An infrared sensor must look ahead of a robot for steps, and this part holds it outside the front wall. Distances x run forward from the robot's centre; z is zero just under the top of a window in that wall. The window is 50 wide and 30 high, and the wall lies from x 100 to 104. The part fixes to a pad whose inner face is at x 97, with M3 threads at y ±14, z 8. The sensor has M3 holes 37 apart, is 44.5 long and 13 high, and its lens stands 13.5 in front of its back. It reads from 40 to 300 mm. The floor is 97 below the datum with the body low, and 187 with it high. Only the sensor's 4 g load it. Ten a year, for dry rooms.

The view angle comes first. With the beam 35 degrees below level, the lens is 61 mm above the floor with the body low and 151 mm with it high. The beam then meets the floor 106 to 263 mm away, inside the sensor's range at both ends.

A Z of 1.5 mm aluminium sheet gives that angle with two bends. The upright, 14 mm high, screws to the pad's inner face. The web slopes down through the window for 32 mm, and the end flange, square to it, carries the sensor 12 mm below the bend.

Upright and flange are 46 mm wide, so that the flange takes holes 37 mm apart and the whole bracket still passes the 50 mm window. The web narrows to 24 mm. The inside bend radius is 1.5 mm, equal to the sheet's thickness. All holes are 3.4 mm and are cut in the flat.

CAD program (FreeCAD, mm):

```python
"""Step bracket. A Z of sheet that slopes down through the front window. Origin on the robot's axis, level with the top of the web's root."""

import FreeCAD as App
import Part
from FreeCAD import Vector
from math import hypot, radians, tan

BODY_AF = 200
HALF = BODY_AF / 2
CLEAR = {2: 2.4, 2.5: 2.9, 3: 3.4, 4: 4.5, 5: 5.5}  # ISO 273 medium
SENSOR_PAD_T = 3
RANGER_HOLES = 37
SHEET_T, BEND_R = 1.5, 1.5
HAT_W = 24
BRACKET_W = 46
STEP_TILT = 35  # the beam meets the floor 105 to 265 from the lens between body low and body high, and every riser on the way
STEP_WEB, STEP_DROP, STEP_RISE = 32, 19, 14
STEP_SCREW_SPAN, STEP_SCREW_Z = 28, 8
STEP_SENSOR_DROP = 12
STEP_NECK_RISE, STEP_NECK_DROP = 3, 6  # where the narrow web ends on upright and flange

STEP_TIP = (App.Placement(Vector(HALF - SENSOR_PAD_T, 0, 0), App.Rotation(Vector(0, 1, 0), STEP_TILT))
            * App.Placement(Vector(STEP_WEB, 0, 0), App.Rotation()))
OUT = Vector(1, 0, 0)
RIGHT = Vector(0, -1, 0)


def profile(*points):
    """A flat face through points."""
    return Part.Face(Part.makePolygon([*points, points[0]]))


def bend(sheet, inner, outer):
    """Rounds the corners of a sheet to the bend radius."""
    for corners, radius in ((inner, BEND_R), (outer, BEND_R + SHEET_T)):
        edges = [e for e in sheet.Edges
                 if abs(e.Length - BRACKET_W) < 0.01
                 and any(hypot(e.CenterOfMass.x - p.x, e.CenterOfMass.z - p.z) < 0.01 for p in corners)]
        sheet = sheet.makeFillet(radius, edges)
    return sheet


back = HALF - SENSOR_PAD_T
tip = lambda x, z: STEP_TIP.multVec(Vector(x, 0, z))
root = Vector(back, 0, 0)
heel = Vector(back - SHEET_T, 0, -SHEET_T * tan(radians((90 - STEP_TILT) / 2)))

section = profile(Vector(back, 0, STEP_RISE), Vector(back - SHEET_T, 0, STEP_RISE), heel, tip(-SHEET_T, -SHEET_T),
                  tip(-SHEET_T, -STEP_DROP), tip(0, -STEP_DROP), tip(0, 0), root)
bracket = section.translated(Vector(0, BRACKET_W / 2, 0)).extrude(RIGHT * BRACKET_W)
bracket = bend(bracket, inner=[root, tip(-SHEET_T, -SHEET_T)], outer=[heel, tip(0, 0)])

# The web narrows to HAT_W between upright and flange
neck = profile(Vector(heel.x, 0, STEP_NECK_RISE), Vector(heel.x, 0, -STEP_NECK_DROP), tip(-2 * SHEET_T, -STEP_NECK_DROP),
               tip(SHEET_T, -STEP_NECK_DROP), tip(SHEET_T, SHEET_T), Vector(back, 0, STEP_NECK_RISE))
for y in (-HAT_W / 2, BRACKET_W / 2):
    bracket = bracket.cut(neck.translated(Vector(0, y, 0)).extrude(RIGHT * ((BRACKET_W - HAT_W) / 2)))

for s in (1, -1):
    screw = Vector(back, s * STEP_SCREW_SPAN / 2, STEP_SCREW_Z)
    bracket = bracket.cut(Part.makeCylinder(CLEAR[3] / 2, SHEET_T, screw, OUT * -1))
    sensor = STEP_TIP.multVec(Vector(0, s * RANGER_HOLES / 2, -STEP_SENSOR_DROP))
    bracket = bracket.cut(Part.makeCylinder(CLEAR[3] / 2, SHEET_T, sensor, STEP_TIP.Rotation.multVec(OUT * -1)))

result = bracket.removeSplitter()
Part.show(result)
```
